Under a painting robot's base, a short column stands on the axis between two horizontal steel plates that are 142.5 mm apart. Four ribs stand round it from radius 80 mm outward, and cables with their plugs pass between them, so the column must stay within Ø85. Together with the ribs it carries 1.5 kN of weight and, when the arm hits a stop, a tilting moment of up to 2 kN m. We need 200 a year, for damp air with paint mist.

A round tube is equally stiff whichever way the arm points, and it leaves the most room for the plugs. I choose Ø76.2 with a 6.35 mm wall in S235, which keeps 4.4 mm inside the Ø85 limit all round.

The ribs stand farther out and will take most of the tilting. Even if the tube had to take all of it, its section modulus of 22,500 mm³ would give 2,000,000 / 22,500 = 89 MPa, well below the yield of 235 MPa. The weight adds about 1 MPa.

The piece is sawn square at 142.5 mm and welded to both plates. It needs no machining, since the plates' outer faces can be ground after welding.

The model, in CadQuery:

```python
"""Pedestal tube."""

import cadquery as cq

INCH = 25.4
PED_H = 142.5
PED_TUBE = 3 * INCH
PED_TUBE_WALL = 6.35

result = (
    cq.Workplane("XY")
    .circle(PED_TUBE / 2)
    .circle(PED_TUBE / 2 - PED_TUBE_WALL)
    .extrude(PED_H)
)
```
